An electronics box stands beside the upright steel spine of a display figure. Two identical carriers, one at the top and one at the bottom, hold it there: 16,000 a year.

Measure x from the spine's centre line, negative toward the box. The spine is a 16 mm square tube, and the carrier lies on its front face. The box is centred at x = -60. At top and bottom it has a flange 72 mm wide that stands 17 mm beyond its body, and lies against the carrier's rear. Each flange has two slots for M3 screws, 9 mm long in x, centred at x = -84 and -36, and 9 mm from the body.

The box weighs about 0.2 kg. What counts more is a hand working its switch or knob from behind: allow 20 N, fore and aft, at the middle of the box.

A flat strip reaches all the points, because spine face and flange lie in one plane. It is blanked and pierced at one stroke from 1.52 mm DC01, and welded to the spine.

The strip is 104 mm long. It runs from the flange's outer edge at x = -96 to the far edge of the spine at x = 8, so the whole width of the tube is there for the weld. Its 14 mm width leaves 2 mm to the box's body.

Each strap takes 10 N, 52 mm from the spine's edge. That is 0.52 N m on a section modulus of 5.4 mm³, or 96 MPa. At the nearer screw hole it is about 59 MPa. The sheet can stay thin.

Both holes are round, 3.4 mm; the slots in the box take up the scatter of welding along x. Up and down, the slots are only 3.4 mm wide too, so with M3 screws a hole may lie no more than 0.4 mm off: the welding jig holds both straps by pins through their holes. Corners are rounded to 2 mm.

The part in build123d (millimetres):

```python
"""Box strap."""

from build123d import *

THIN = 1.52
SPINE_W = 16
SCREW_HOLE = 3.4
BOX_X = -60
FLANGE_W = 72
FLANGE_SLOT = (24, 89)
STRAP_W = 14
STRAP_X = (BOX_X - FLANGE_W / 2, SPINE_W / 2)

with BuildPart() as strap:
    with BuildSketch():
        with Locations((sum(STRAP_X) / 2, 0)):
            RectangleRounded(STRAP_X[1] - STRAP_X[0], STRAP_W, 2)
        with Locations((BOX_X - FLANGE_SLOT[0], 0), (BOX_X + FLANGE_SLOT[0], 0)):
            Circle(SCREW_HOLE / 2, mode=Mode.SUBTRACT)
    extrude(amount=THIN)

result = strap.part
```
